Design the fitting that is laminated into a prosthetic socket and carries it on the knee. Datum: the coupling's axis, at the knee's flat deck.

- **Socket:** its floor curves at about 52 mm radius into a rear wall that leans back 24°. The laminate must grip the fitting in front and behind.
- **Clamp:** a round core with a 17.9 mm neck passes through. Its 24 mm head bears 4.5 mm above the deck and pulls down with 25 kN.
- **Rotation:** two M5 × 12 set screws from behind press on the core's flat, 7.5 mm behind the axis. They lie 7 mm to each side and 10.2 mm above the deck.
- **Clearance:** links with inner faces 27 mm apart swing up past the rear corners when the knee bends. At 110° the tongue meets the knee's lower body, which stops the bend.
- **Load:** 109 N m of bending in walking, 183 N m at proof.
- 1,500 a year, in sweat.

Stainless 304 is ductile, so an overloaded tongue bends before it cracks. Investment casting forms the curved blade and the thick hub in one piece. Only the hub's seats are milled, and the holes are drilled in a jig.

The 3 mm blade follows the socket. Two splayed prongs reach forward, and a tongue runs up the rear wall, tapering from 33 to 14 mm. Two 6 mm holes, 34 mm apart, let resin key through it. The laminate stiffens the tongue once cured.

The hub stands on a broad foot of 15.5 mm radius, which spreads the bending over the deck. Its rear corners are rounded to 9.5 mm to let the links pass. Inside, a 28 mm recess takes the core's head on a 4.5 mm ledge with an 18 mm bore: 25 kN over 198 mm² is 126 MPa. The thick rear wall gives the set screws their thread.

The part in CadQuery (millimetres):

```python
"""Anchor. Y points to the rear and Z up; the coupling's axis meets the deck at y = 4.5, z = 130."""

from math import acos, atan2, cos, degrees, radians, sin
import cadquery as cq


def way(angle, length=1):
    """A vector in the plane, at an angle from its first axis."""
    return cq.Vector(length * cos(radians(angle)), length * sin(radians(angle)))


LEAD_IN = 0.4
DECK = 130
COUPLING_Y = 4.5
ANCHOR_T, ANCHOR_EDGE = 3, 1
BOWL, BOWL_R = cq.Vector(-10.5, 185.5), 52  # the curve from the prongs to the tongue
TONGUE_LEAN, TONGUE_LENGTH, TONGUE_HALF, TIP_R = 24, 86, 16.5, 7
TONGUE_HOLES, TONGUE_HOLE_D = (34.5, 68.5), 6
PLATE_HALF, PLATE_WAIST, PLATE_SHOULDER = 19.5, 8.5, -36
PRONG, PRONG_R, PRONG_SPLAY, PRONG_RISE, NOTCH_Y = cq.Vector(21, -30), 5, 20, 4, -14
HUB_R, HEEL, HEEL_R, HUB_TAPER, HUB_H = 15.5, cq.Vector(6, 14.5), 9.5, 6, 28  # the heel's round corners stay clear of the rear links until the tongue meets its stop
HUB_RECESS, HUB_BLEND = 28, 1.5
HUB_BORE, LEDGE = 18, 134.5
SET_THREAD = 5
SET_SCREW_X = 7
SET_SCREW_Z = 140.2
SOLE = BOWL + way(-90 - PRONG_RISE, BOWL_R)
TONGUE_ROOT = BOWL + way(-TONGUE_LEAN, BOWL_R)
TONGUE_PLANE = cq.Plane(
    origin=(0, TONGUE_ROOT.x, TONGUE_ROOT.y),
    xDir=(1, 0, 0),
    normal=(0, -cos(radians(TONGUE_LEAN)), sin(radians(TONGUE_LEAN))),
)


def belt(workplane, *circles):
    """The outline of a belt round circles (centre, radius), given anticlockwise."""
    runs = []
    for (p, rp), (q, rq) in zip(circles, circles[1:] + circles[:1]):
        along = q - p
        out = way(degrees(atan2(along.y, along.x) - acos((rp - rq) / along.Length)))
        runs.append((p + out * rp, q + out * rq))
    outline = workplane.moveTo(runs[0][0].x, runs[0][0].y)
    for (_, end), (after, _) in zip(runs, runs[1:] + runs[:1]):
        outline = outline.lineTo(end.x, end.y).tangentArcPoint(after, relative=False)
    return outline.close()


def anchor_side():
    """The anchor's blade as seen from the side, wider than the prongs."""
    half = PRONG.x + 2 * PRONG_R
    toe = SOLE - way(-PRONG_RISE, SOLE.x - PRONG.y + 2 * PRONG_R)
    tip = TONGUE_ROOT + way(90 - TONGUE_LEAN, TONGUE_LENGTH + TIP_R)
    up, inward = way(90 - PRONG_RISE, ANCHOR_T), way(180 - TONGUE_LEAN, ANCHOR_T)
    first, start, root, last = toe + up, SOLE + up, TONGUE_ROOT + inward, tip + inward
    return (
        cq.Workplane("YZ", origin=(-half, 0, 0))
        .moveTo(first.x, first.y)
        .lineTo(start.x, start.y)
        .tangentArcPoint(root, relative=False)
        .lineTo(last.x, last.y)
        .lineTo(tip.x, tip.y)
        .lineTo(TONGUE_ROOT.x, TONGUE_ROOT.y)
        .tangentArcPoint(SOLE, relative=False)
        .lineTo(toe.x, toe.y)
        .close()
        .extrude(2 * half)
    )


def anchor_casting():
    """The anchor's cast shape."""
    splay = way(PRONG_SPLAY - 90)
    outer, inner = PRONG + way(PRONG_SPLAY, PRONG_R), PRONG - way(PRONG_SPLAY, PRONG_R)
    tip = cq.Vector(0, TONGUE_LENGTH - TIP_R)

    # Plate and prongs, seen from above
    plate = (
        cq.Workplane("XY", origin=(0, 0, DECK))
        .moveTo(0, TONGUE_LENGTH)
        .lineTo(PLATE_HALF, TONGUE_LENGTH)
        .lineTo(PLATE_HALF, PLATE_WAIST)
        .spline([outer], tangents=[(0, -1), splay], includeCurrent=True)
        .tangentArcPoint(inner, relative=False)
        .spline([(0, NOTCH_Y)], tangents=[splay * -1, (-1, 0)], includeCurrent=True)
        .mirrorY()
        .extrude(2 * TONGUE_LENGTH)
    )

    # Tongue, seen square to its face
    behind = cq.Workplane(TONGUE_PLANE).workplane(offset=-2 * BOWL_R)
    tongue = belt(behind, (tip * -1, 2 * TONGUE_HALF - TIP_R), (tip, TIP_R)).extrude(4 * BOWL_R)
    shoulders = (
        cq.Workplane(TONGUE_PLANE)
        .workplane(offset=-2 * BOWL_R)
        .center(0, PLATE_SHOULDER - BOWL_R / 2)
        .rect(4 * PRONG.x, BOWL_R)
        .extrude(4 * BOWL_R)
    )

    blade = anchor_side().intersect(plate).intersect(tongue.union(shoulders))
    blade = (
        blade.faces()
        .filter(lambda f: abs(f.Center().x) < 1e-3 and f.Area() > 300)
        .edges()
        .filter(lambda e: e.geomType() != "LINE" or abs(e.tangentAt(0.5).x) < 0.999)
        .fillet(ANCHOR_EDGE)
    )

    # Hub, round about the coupling's axis, with two corners at the rear
    hub = belt(
        cq.Workplane("XY", origin=(0, 0, DECK)),
        (cq.Vector(0, COUPLING_Y), HUB_R),
        (HEEL, HEEL_R),
        (cq.Vector(-HEEL.x, HEEL.y), HEEL_R),
    ).extrude(HUB_H, taper=-HUB_TAPER)
    bowl = (
        cq.Workplane("YZ", origin=(-2 * PRONG.x, 0, 0))
        .moveTo(BOWL.x, BOWL.y)
        .circle(BOWL_R - ANCHOR_T / 2)
        .extrude(4 * PRONG.x)
    )

    casting = blade.union(hub.cut(bowl))
    # The hub meets the blade in the only inner outline of a face
    joint = [e for f in casting.faces().vals() for w in f.innerWires() for e in w.Edges()]
    casting = casting.newObject(joint).fillet(HUB_BLEND)
    recess = cq.Workplane("XY", origin=(0, COUPLING_Y, LEDGE)).circle(HUB_RECESS / 2).extrude(HUB_H)
    return casting.cut(recess)


bore = cq.Workplane("XY", origin=(0, COUPLING_Y, DECK)).circle(HUB_BORE / 2).extrude(LEDGE - DECK)
lead_in = cq.Solid.makeCone(HUB_BORE / 2 + LEAD_IN, HUB_BORE / 2, LEAD_IN, cq.Vector(0, COUPLING_Y, DECK))
tongue_holes = (
    cq.Workplane(TONGUE_PLANE)
    .workplane(offset=-2 * ANCHOR_T)
    .pushPoints([(0, along) for along in TONGUE_HOLES])
    .circle(TONGUE_HOLE_D / 2)
    .extrude(4 * ANCHOR_T)
)
set_screws = (
    cq.Workplane("XZ", origin=(0, COUPLING_Y, SET_SCREW_Z))
    .pushPoints([(-SET_SCREW_X, 0), (SET_SCREW_X, 0)])
    .circle(SET_THREAD / 2)
    .extrude(-HUB_RECESS)
)

result = anchor_casting().cut(bore).cut(lead_in).cut(tongue_holes).cut(set_screws)
```
